- A 3-inch (76.2 mm) propeller for a ducted camera drone, turning anticlockwise seen from above.
- It should give 6 N at about 36,000 rpm. The motor has 0.083 N·m for bursts.
- Shaft: 5 mm, standing up through the hub. Its M5 thread runs from 5.3 to 12.6 mm above the seat and takes a locknut 5.8 mm high with a 10.8 mm flange.
- Seat: a flat face 10.4 mm across on the motor. Friction alone drives the propeller. Outside the seat the motor falls away, 2.5 mm or more lower from radius 12 mm outward.
- Yearly: 6,000, each likely to be hit and replaced.

Thin trailing edges decide the plastic. Nylon 6 can be moulded to the 0.5 mm edge used here, where our moulder stops at 1 mm with polycarbonate. Moulding also suits a twisted blade at this number.

Three blades share the thrust, 2 N each. At 31 mm radius a blade stands at 27°, which advances 98 mm a turn, and it is about 17 mm wide. The sections are cambered, with a round nose.

At 36,000 rpm the blade's own pull matters more than its lift. So it thins from 3.6 mm at the hub's edge to 0.9 mm at the tip, and the sections' centres lie near one ray, which keeps that pull from bending it. I estimate 15 MPa in the blade and 25 MPa at the hub, to be proved by spinning.

The hub is 11.4 mm across, wide enough for seat and nut flange. At 6 mm high it covers the start of the thread and leaves the nut fully engaged. It has 1° of draft both ways from its middle.

The part in CadQuery (millimetres):

```python
"""Propeller CCW."""

import math
import cadquery as cq

PROP_D, BLADES, PROP_HUB_D, PROP_HUB_H, PROP_BORE = 76.2, 3, 11.4, 6, 5
BLADE_ROWS = [(3.4, (3.8, 4), (-3.7, 1), 4.6, 0.2), (5.7, (3.9, 4.6), (-3.7, 0.7), 3.6, 0.4), (8, (4.3, 5.3), (-3.9, 0.3), 2.8, 0.5),
              (12, (5.2, 6.1), (-4.5, -0.2), 2.1, 0.6), (17, (6.3, 6.7), (-5.4, -0.7), 1.55, 0.6), (24, (7.4, 7.1), (-6.7, -1), 1.15, 0.6),
              (31, (7.8, 7.1), (-7.7, -0.7), 1, 0.6), (35, (6.8, 6.4), (-8.1, -0.4), 0.95, 0.5), (37, (4.9, 5.7), (-8.2, -0.2), 0.9, 0.4),
              (38.3, (2, 4.6), (-8.3, -0.1), 0.9, 0.25)]
BLADE_LAND = 0.5  # the trailing edge
DRAFT = 1


def blade_section(row):
    """A cambered aerofoil in one curve: from the trailing edge's land along the underside, round the nose and back; thickest a third behind the nose."""
    x, (ly, lz), (ty, tz), thick, camber = row
    lead, trail, up = cq.Vector(x, ly, lz), cq.Vector(x, ty, tz), cq.Vector(0, 0, 1)
    swell = 1.3 * thick - BLADE_LAND / 2
    poles = [trail - up * (BLADE_LAND / 2), lead + up * (4 * camber - swell), lead + (lead - trail - up * (16 * camber)) * (1 / 3),
             lead + up * (4 * camber + swell), trail + up * (BLADE_LAND / 2)]
    return cq.Wire.assembleEdges([cq.Edge.makeBezier(poles), cq.Edge.makeLine(poles[-1], poles[0])])


def blade():
    """One blade along +x that leads toward +y."""
    loft = cq.Solid.makeLoft([blade_section(row) for row in BLADE_ROWS])
    disc = cq.Workplane("XY").circle(PROP_D / 2).extrude(2 * PROP_HUB_H, both=True)
    return cq.Workplane(obj=loft).intersect(disc)


def make_propeller_ccw():
    end = PROP_HUB_D / 2 - PROP_HUB_H / 2 * math.tan(math.radians(DRAFT))
    propeller = (
        cq.Workplane("XZ")
        .polyline([(0, 0), (end, 0), (PROP_HUB_D / 2, PROP_HUB_H / 2), (end, PROP_HUB_H), (0, PROP_HUB_H)])
        .close()
        .revolve(360, (0, 0, 0), (0, 1, 0))
    )
    one = blade()
    for i in range(BLADES):
        propeller = propeller.union(one.rotate((0, 0, 0), (0, 0, 1), i * 360 / BLADES))
    bore = cq.Workplane("XY").circle(PROP_BORE / 2).extrude(2 * PROP_HUB_H, both=True)
    return propeller.cut(bore)


result = make_propeller_ccw()
```
